Design the shell round the rear half of a home robot's base; 20 a year. It slides off backwards for service.

Datum: floor under the axle's middle, x forward, z up.
- Outside plan 450 × 400, corners R80, from x = −48 round the back; z = 85 to 380. A 3 mm deck is welded in at the top.
- Wheels: 145 mm, centred at x = 0, z = 72.5, rising 4 mm.
- Seven rangers, faces 29.4 × 11.4, at z = 127: x = −102 on each side, both corners, and y = −60, 0, 60 behind.
- Three sonars, each two 16 mm cans 21 apart, at z = 352: both corners and the middle.
- Connector panel behind: access 220 wide, z = 233 to 334. M3 threads at y = ±88, z = 222 and 343, up to 1 mm off in height.
- Bumper along the hem: 9.8 mm lead boss at y = −30, z = 99; M3 screws at x = −82, z = 97.
- A strip inside each side backs the seam to the front covers: M3 thread at x = −60, z = 258.

At 20 a year a mould of this size doesn't pay, and the shape is a plain band with two round corners. So it is one strip of 1.5 mm 5052-H32, about 680 × 295 mm flat, laser-cut with all its openings and then rolled at the corners. The alloy rolls without cracking and takes the deck's weld.

The wheel arch has a 78 mm radius. That is 5.5 mm outside the tyre, and still over 2 mm when the wheel rises. Windows of 30 × 12 and 40 × 21 mm clear the sensors.

The panel's holes are upright slots that allow 1 mm each way, because the panel stands on the frame and its height scatters. The bumper's boss gets a 10 mm hole, and its screws 4.2 mm holes for clinch nuts, since 1.5 mm sheet holds only three turns of M3. Each side also has a 3.4 mm hole at x = −60, z = 258 for the seam strip's screw. Edges are broken by 0.3 mm for the hands that lift it off.

CAD program (FreeCAD, mm):

```python
"""Rear cover."""

import math
import FreeCAD as App
import Part
from FreeCAD import Vector

BASE_L, BASE_W, CORNER_R = 450, 400, 80
NOSE, FLANK = BASE_L / 2, BASE_W / 2
COVER_T, HEM_Z = 1.5, 85
DECK_Z = 380
SEAM_X, SEAM_GAP = -48, 0.5
REAR_END = SEAM_X - SEAM_GAP / 2
COVER_FLOAT = 2
ARCH_R = 78
STRIP_SCREW = (-60, 258)
BUMPER_SCREW, BUMPER_LEAD, BUMPER_BOSS = (82, 97), (30, 99), 10  # the lead's hole passes its plug
IR_Z = 127
IR_PITCH = 60
IR_SIDE_X = 102
IR_WINDOW = (30, 12)
SONAR_Z = 352
SONAR_WINDOW = (40, 21)
HATCH_W = 220
HATCH_LOW = 233
HATCH_HIGH = 334
HATCH_R = 5
PANEL_SCREWS = [(y, z) for y in (-88, 88) for z in (222, 343)]
WHEEL_D = 145
AXLE_Z = WHEEL_D / 2
CLEAR = {3: 3.4, 4: 4.5, 5: 5.5, 6: 6.6, 10: 10.5}
CLINCH_HOLE = {3: 4.2, 4: 5.4}
EDGE_BREAK = 0.3  # on the cut edges of large sheet pieces that a hand meets
AHEAD = Vector(1, 0, 0)
LEFT = Vector(0, 1, 0)
UP = Vector(0, 0, 1)


def polar(r, angle):
    return r * math.cos(math.radians(angle)), r * math.sin(math.radians(angle))


def on_wall(x, y, heading, z):
    """A place on the outside of the base's wall: x along the wall, y up, z inward."""
    along, inward = Vector(*polar(1, heading - 90), 0), Vector(*polar(-1, heading), 0)
    return App.Placement(Vector(x, y, z), App.Rotation(along, UP, inward, "ZXY"))


def on_corner(heading, z):
    x, y = polar(CORNER_R, heading)
    return on_wall(x + math.copysign(NOSE - CORNER_R, x), y + math.copysign(FLANK - CORNER_R, y), heading, z)


REAR_RANGERS = [on_wall(-IR_SIDE_X, -FLANK, -90, IR_Z), on_corner(-135, IR_Z), *[on_wall(-NOSE, k * IR_PITCH, 180, IR_Z) for k in (-1, 0, 1)],
                on_corner(135, IR_Z), on_wall(-IR_SIDE_X, FLANK, 90, IR_Z)]
REAR_SONARS = [on_corner(-135, SONAR_Z), on_wall(-NOSE, 0, 180, SONAR_Z), on_corner(135, SONAR_Z)]
REAR_WALL = App.Placement(Vector(-NOSE, 0, 0), App.Rotation(LEFT, UP, AHEAD, "ZXY"))


def span(x0, x1, y0, y1, radius):
    """A rounded rectangle in XY, by its edges."""
    arcs = []
    for x, y, start in ((x1 - radius, y1 - radius, 0), (x0 + radius, y1 - radius, 90),
                        (x0 + radius, y0 + radius, 180), (x1 - radius, y0 + radius, 270)):
        arcs.append([Vector(x, y, 0) + Vector(*polar(radius, start + turn), 0) for turn in (0, 45, 90)])
    edges = []
    for i, arc in enumerate(arcs):
        edges.append(Part.LineSegment(arcs[i - 1][2], arc[0]).toShape())
        edges.append(Part.Arc(*arc).toShape())
    return Part.Face(Part.Wire(edges))


def slot(length, width):
    """A slot in XY, centred, with its overall length along x."""
    r = width / 2
    c = length / 2 - r
    return Part.Face(Part.Wire([
        Part.LineSegment(Vector(-c, -r, 0), Vector(c, -r, 0)).toShape(),
        Part.Arc(Vector(c, -r, 0), Vector(c + r, 0, 0), Vector(c, r, 0)).toShape(),
        Part.LineSegment(Vector(c, r, 0), Vector(-c, r, 0)).toShape(),
        Part.Arc(Vector(-c, r, 0), Vector(-c - r, 0, 0), Vector(-c, -r, 0)).toShape(),
    ]))


def punch(face, place, reach=8):
    """A cutter through a sheet that lies within reach of the place."""
    tool = face.translated(Vector(0, 0, -reach)).extrude(Vector(0, 0, 2 * reach))
    return tool.transformed(place.toMatrix())


def screw_slots(spots, plane):
    """Upright slots for M3 screws, which take up the stack of the frame's and the covers' heights."""
    upright = slot(COVER_FLOAT + CLEAR[3], CLEAR[3]).rotated(Vector(0, 0, 0), Vector(0, 0, 1), 90)
    return [punch(upright.translated(Vector(x, y, 0)), plane) for x, y in spots]


def across(d, x, z):
    """A round cutter through both side walls."""
    return Part.makeCylinder(d / 2, 2 * BASE_W, Vector(x, -BASE_W, z), LEFT)


def break_edges(sheet, t, size):
    """Breaks the edges between the skins and the cut faces of a sheet of thickness t."""
    cut = [edge for face in sheet.Faces if 2 * face.Area < t * sum(rim.Length for rim in face.Edges) for edge in face.Edges]
    return sheet.makeChamfer(size, [edge for edge in cut if sum(edge.isSame(other) for other in cut) == 1])


def base_block(inset, z0, z1):
    plan = span(inset - NOSE, NOSE - inset, inset - FLANK, FLANK - inset, CORNER_R - inset)
    return plan.translated(Vector(0, 0, z0)).extrude(Vector(0, 0, z1 - z0))


def wall(x0, x1, z0, z1):
    """A length of the base's wall, less the wheel arches."""
    shell = base_block(0, z0, z1).cut(base_block(COVER_T, z0 - 1, z1 + 1))
    length = Part.makeBox(x1 - x0, 2 * BASE_W, z1 - z0 + 2, Vector(x0, -BASE_W, z0 - 1))
    return shell.common(length).cut(across(2 * ARCH_R, 0, AXLE_Z))


cover = wall(-BASE_L, REAR_END, HEM_Z, DECK_Z)

ir_w, ir_h = IR_WINDOW
openings = [punch(span(-ir_w / 2, ir_w / 2, -ir_h / 2, ir_h / 2, 1), place, 6) for place in REAR_RANGERS]
openings += [punch(slot(*SONAR_WINDOW), place, 6) for place in REAR_SONARS]
openings.append(punch(span(-HATCH_W / 2, HATCH_W / 2, HATCH_LOW, HATCH_HIGH, HATCH_R), REAR_WALL))
cover = cover.cut(openings).removeSplitter()
cover = break_edges(cover, COVER_T, EDGE_BREAK)

holes = screw_slots(PANEL_SCREWS, REAR_WALL)
holes.append(Part.makeCylinder(BUMPER_BOSS / 2, 16, Vector(-NOSE - 8, -BUMPER_LEAD[0], BUMPER_LEAD[1]), AHEAD))
holes.append(across(CLINCH_HOLE[3], -BUMPER_SCREW[0], BUMPER_SCREW[1]))
holes.append(across(CLEAR[3], *STRIP_SCREW))
cover = cover.cut(holes)

result = cover
Part.show(result)
```
